One service door of a generator canopy closes a doorway 650 mm wide and 1,200 mm high. The doorway needs an inner stop that carries the seal and holds the latch.
- Its sealing face lies 33 mm behind the wall's outer face. The doorway's four sides are steel, and can be welded to.
- The seal is a self-adhesive sponge ring, 20 mm wide and 7 mm thick. It starts 1 mm in from the doorway's edge and has inner corners of 6 mm radius.
- The shut door squeezes the seal by 2 mm.
- At mid-height on the latch side, a sliding bolt 20 mm wide catches behind the stop. Its tip reaches to 14 mm from the doorway's edge, and its front face runs 35 mm behind the wall's outer face.
- Mechanics reach in through the doorway, so keep it as open as possible.
- Rain and hand forces only; 200 a year.

The seal needs one flat face all round, so I cut the stop as a single ring from 2 mm DC01 by laser. Four separate strips would put joints under the sponge. The ring is welded into the doorway and powder coated with the door's frame.

The band is 24 mm wide. The seal takes up the first 21 mm from the doorway's edge, and 3 mm is left beyond it. A clear opening of 602 x 1,152 mm remains for the mechanic's arms. The inner corners have the seal's own 6 mm radius, so the sponge is supported there as well.

The same band is the latch's keeper. Its inner edge is 24 mm from the doorway and the bolt's tip reaches to 14 mm, so the bolt overlaps the band by 10 mm. With 2 mm sheet the back is 33 + 2 = 35 mm behind the wall's face, exactly where the bolt slides. No separate striker is needed.

CAD program (FreeCAD, mm):

```python
"""Short rebate."""

import FreeCAD as App
import Part
from FreeCAD import Vector

SHEET = 2
SHORT_DOOR_W = 650
DOOR_H = 1200
DOOR_GAP = 4
REBATE = 33
SEAL_W = 20
SEAL_R = 26
REBATE_W = DOOR_GAP + SEAL_W


def rebate(wide, high):
    plate = Part.makeBox(wide, SHEET, high, Vector(0, REBATE, -high / 2))
    opening = Part.makeBox(
        wide - 2 * REBATE_W,
        SHEET,
        high - 2 * REBATE_W,
        Vector(REBATE_W, REBATE, REBATE_W - high / 2),
    )
    corners = [e for e in opening.Edges if abs(e.Length - SHEET) < 1e-6]
    return plate.cut(opening.makeFillet(SEAL_R - SEAL_W, corners))


result = rebate(SHORT_DOOR_W, DOOR_H)
Part.show(result)
```
